- Holds a 130 g folding tool on a pocket's edge.
- Datum: the tool's rear pivot on the cover's outer face; x forward, y up, z outward.
- Pivot barrel: 4.97 mm with a flat 2.1 mm above its axis, ending at z 0.55. A screw head 7.2 mm across clamps the clip there and must not bottom on the barrel.
- Cover: 1 mm thick, with a slot at x 5.1 to 9, 2.8 mm wide, centred on y 0, for locating the clip.
- From x 33 to 69 the cover is solid above y 0.7 and can be pressed on.
- Hems up to 2 mm thick must slide in and stay.
- Must not take a set after repeated use.
- Sweat and rain.
- One per tool, 60,000 a year.

The clip is a strip of 1 mm 420 stainless, pierced and bent in a progressive die. At 1 mm it stands 0.45 mm beyond the barrel, so the screw clamps it.

A D-shaped hole keys it to the barrel. A tab 2.6 mm wide, cut from its middle and bent down 60° into the cover's slot, also keeps it from swinging.

From the pivot it ramps up to leave 2.2 mm for the hem, then dips back to the cover at x 51 and turns up again to x 61.6 as a lead-in. The arm is 5.7 mm wide, at y 0.6 to 6.3, so the dip lands on the solid part of the cover.

From the edge of the screw head to the dip, about 47 mm of the clip is free. The first 6 mm of that is only the two strips beside the tab's window, 6.9 mm wide together, so the stiffness is near 3 N/mm. A 2 mm hem therefore adds about 6 N of grip and some 250 MPa of bending stress. Soft 420 yields at about 350 MPa, which leaves too little for the preload and a hard tug, so the clip is hardened. It is also bent slightly past its seat, so that it presses on the cover when empty.

The model, in FreeCAD:

```python
"""Clip. z = 0 is the middle of the sheet, 0.5 mm outward of the cover's outer face."""

from math import cos, radians, sin, sqrt, tan
import FreeCAD as App
import Part
from FreeCAD import Vector

PLAY = 0.05
BORE = 5
BARREL_FLAT = 2.1
BEND_R = 1.5
CLIP_T = 1
TAB_W = 2.6
CLIP_R, CLIP_TOP, CLIP_RISE, CLIP_END = 5.6, 6.3, 2.2, 61.6
RAMP_X, RAMP_ANGLE, DIP_X, DIP_ANGLE = 8.6, 38, 51, 30
DIP = (BEND_R + CLIP_T / 2) * (1 / cos(radians(DIP_ANGLE)) - 1)  # so that the dip lies on the cover
CLIP_PATH = [(-CLIP_R, 0), (RAMP_X, 0), (RAMP_X + CLIP_RISE / tan(radians(RAMP_ANGLE)), CLIP_RISE),
             (DIP_X - (CLIP_RISE + DIP) / tan(radians(DIP_ANGLE)), CLIP_RISE), (DIP_X, -DIP),
             (DIP_X + (1.2 + DIP) / tan(radians(DIP_ANGLE)), 1.2), (CLIP_END + 0.2, 2)]
CLIP_OUTLINE = [(-CLIP_R, -CLIP_R, 5.5), (13, -CLIP_R, 1.2), (15.8, 0.6, 2), (CLIP_END, 0.6, 2.8), (CLIP_END, CLIP_TOP, 2.8), (-CLIP_R, CLIP_TOP, 6.3)]
CLIP_WINDOW_X, CLIP_SLIT, TAB_ROOT, TAB_ANGLE, TAB_LEG = (3.6, 9.6), 1.2, 5.1, 60, 0.6


def polar(radius, angle):
    return Vector(radius * cos(radians(angle)), radius * sin(radians(angle)), 0)


def outline(corners):
    """A closed outline through corners (x, y, radius)."""
    points = [Vector(x, y, 0) for x, y, _ in corners]
    edges = []
    for i, (x, y, r) in enumerate(corners):
        point = points[i]
        start, arc, leave = point, None, point
        if r:
            back = (points[i - 1] - point).normalize()
            ahead = (points[(i + 1) % len(points)] - point).normalize()
            half = back.getAngle(ahead) / 2
            start = point + back * (r / tan(half))
            middle = point + (back + ahead).normalize() * (r / sin(half) - r)
            leave = point + ahead * (r / tan(half))
            arc = Part.Arc(start, middle, leave).toShape()
        if i:
            edges.append(Part.LineSegment(end, start).toShape())
        else:
            first = start
        if arc:
            edges.append(arc)
        end = leave
    edges.append(Part.LineSegment(end, first).toShape())
    return Part.Face(Part.Wire(edges))


def bent(path, thickness, radius):
    """The section of a strip whose middle follows the path."""
    points = [Vector(*p) for p in path]
    ways = [(b - a).normalize() for a, b in zip(points, points[1:])]
    left, right = [], []
    for p, a, b in zip(points, ways[:1] + ways, ways + ways[-1:]):
        side = Vector(-a.y - b.y, a.x + b.x, 0) * (thickness / 2 / (1 + a.dot(b)))
        turn = a.cross(b).z
        if abs(turn) < 1e-9:
            r_left, r_right = 0, 0
        elif turn > 0:
            r_left, r_right = radius, radius + thickness
        else:
            r_left, r_right = radius + thickness, radius
        left.append((p.x + side.x, p.y + side.y, r_left))
        right.append((p.x - side.x, p.y - side.y, r_right))
    return outline(left + right[::-1]).rotated(Vector(0, 0, 0), Vector(1, 0, 0), 90)


def extrude_both(face, way):
    return face.translated(way * -1).extrude(way * 2)


def keyed(diameter, flat):
    """A round with a flat toward +y."""
    x = sqrt((diameter / 2) ** 2 - flat**2)
    start, end = Vector(-x, flat, 0), Vector(x, flat, 0)
    arc = Part.Arc(start, Vector(0, -diameter / 2, 0), end).toShape()
    return Part.Face(Part.Wire([arc, Part.LineSegment(end, start).toShape()]))


def key_hole():
    return keyed(BORE + 0.1, BARREL_FLAT + PLAY)


def clip_window(x1):
    x0 = CLIP_WINDOW_X[0]
    wide, tab = TAB_W / 2 + CLIP_SLIT, TAB_W / 2
    half = [(TAB_ROOT, tab, 0), (x0, tab, 0.55), (x0, wide, 0.55), (x1, wide, 0.4)]
    return half + [(x, -y, r) for x, y, r in half[::-1]]


radius = BEND_R + CLIP_T / 2
corner = Vector(TAB_ROOT + radius * tan(radians(TAB_ANGLE / 2)), 0, 0)
tab_end = corner + polar(corner.x - TAB_ROOT + TAB_LEG, -TAB_ANGLE)

# the window ends on the ramp, square to it
on_ramp = Vector(CLIP_WINDOW_X[1], 0, (CLIP_WINDOW_X[1] - RAMP_X) * tan(radians(RAMP_ANGLE)))
below = Part.makeBox(20, 40, 40, Vector(-20, -20, -20))
below.Placement = App.Placement(on_ramp, App.Rotation(Vector(0, 1, 0), -RAMP_ANGLE)).multiply(below.Placement)
window = extrude_both(outline(clip_window(CLIP_WINDOW_X[1] + 2)), Vector(0, 0, CLIP_RISE)).common(below)

clip = extrude_both(bent(CLIP_PATH, CLIP_T, BEND_R), Vector(0, CLIP_TOP + 1, 0))
clip = clip.common(extrude_both(outline(CLIP_OUTLINE), Vector(0, 0, 2 * CLIP_RISE)))
clip = clip.cut(extrude_both(key_hole(), Vector(0, 0, 2 * CLIP_RISE)))
clip = clip.cut(window)
tab = extrude_both(bent([(TAB_ROOT - 1, 0), corner, tab_end], CLIP_T, BEND_R), Vector(0, TAB_W / 2, 0))
clip = clip.fuse(tab).removeSplitter()

result = clip
Part.show(result)
```
